Please design the piece that joins the head of a hand rivet gun to its frame and lets the head turn.

Along the joint's axis, from the inner face of the frame's wall as zero: frame wall to 6 mm, a gap of 2.2 mm holding a 1 mm wear plate and a disc spring, then the head's wall to 13.7 mm. Both walls are aluminium with 14 mm holes. Beyond lies a thin nut, M12 x 1 and 6 mm high, which can't turn in the head. The gap must come out right without adjustment.

A 6.5 mm push rod runs through the middle and wanders sideways by up to 0.7 mm. Its thrust parts the joint with 6 kN; the spring adds 0.74 kN. Behind the frame's wall the room is 19 mm wide, and a lever swings to within 5 mm of the wall. Tightening is from that side. 50,000 a year.

A hollow shoulder screw does all of it. The 13.85 mm journal is 13.7 mm long and its shoulder is tightened on the nut, so the length of the journal fixes the gap. The bore is 7.9 mm, which gives the rod its 0.7 mm a side.

The weakest section is the thread relief, 10.5 mm outside and 7.9 mm inside: 6.74 kN on 37.6 mm² is 180 MPa. Bolt steel 23MnB4, hardened to class 10.9, carries that with plenty left for tightening.

The head is 18 mm across, which fits the room and spreads the load on the aluminium to 67 MPa. It is 4 mm high, under the lever, so the key goes inside: a 10 mm hexagon socket, 3.5 mm deep. The blank is cold headed with its socket and the thread rolled while solid; the bore is drilled afterwards.

CAD program (FreeCAD, mm):

```python
"""Swivel sleeve. A hollow shoulder screw: it is tightened on its nut, and the journal's length sets the disc spring.

z = 0 is the inner face of the frame's wall, under the screw's head; the distances toward the nut run along -z.
"""

import math

import FreeCAD as App
import Part
from FreeCAD import Vector

PLAY = 0.15  # comes off the journal, which is hardened and not ground
FRAME_WALL = 6
REAR_WALL = 5.5
PLATE_T = 1
DISC_H = 1.2
SLEEVE_D, SLEEVE_BORE, SLEEVE_HEAD, SOCKET = 14, 7.9, (18, 4), (10, 3.5)
SLEEVE_THREAD, SLEEVE_THREAD_LEN, SLEEVE_RELIEF = 12, 7, (10.5, 1.5)  # M12 x 1
GAP = PLATE_T + DISC_H
JOURNAL = FRAME_WALL + GAP + REAR_WALL


def sleeve_profile(shank=SLEEVE_THREAD, tip=0.5):
    """Corners (r, z): a shank along -z under a flat head with a broken edge, and a groove to end the thread so that its shoulder seats."""
    length = JOURNAL + SLEEVE_THREAD_LEN
    journal_r = (SLEEVE_D - PLAY) / 2
    r, high = SLEEVE_HEAD[0] / 2, SLEEVE_HEAD[1]
    groove_r, wide = SLEEVE_RELIEF[0] / 2, SLEEVE_RELIEF[1]
    return [
        (0, -length),
        (shank / 2 - tip, -length),
        (shank / 2, tip - length),
        (shank / 2, -JOURNAL - wide),
        (groove_r, -JOURNAL - wide),
        (groove_r, -JOURNAL),
        (journal_r, -JOURNAL),
        (journal_r, 0),
        (r, 0),
        (r, high - 0.4),
        (r - 0.4, high),
        (0, high),
    ]


def hexagon(across_flats):
    """Corners (x, y) of a hexagon with a corner on +x."""
    r = across_flats / math.sqrt(3)
    return [(r * math.cos(math.radians(a)), r * math.sin(math.radians(a))) for a in range(0, 360, 60)]


corners = [Vector(x, y, SLEEVE_HEAD[1]) for x, y in hexagon(SOCKET[0])]
socket = Part.Face(Part.makePolygon(corners + corners[:1])).extrude(Vector(0, 0, -SOCKET[1]))

profile = [Vector(r, 0, z) for r, z in sleeve_profile()]
screw = Part.Face(Part.makePolygon(profile + profile[:1])).revolve(Vector(0, 0, 0), Vector(0, 0, 1), 360)

bottom = -JOURNAL - SLEEVE_THREAD_LEN
bore = Part.makeCylinder(SLEEVE_BORE / 2, SLEEVE_HEAD[1] - bottom + 2, Vector(0, 0, bottom - 1))

sleeve = screw.cut(bore).cut(socket)

result = sleeve
Part.show(result)
```
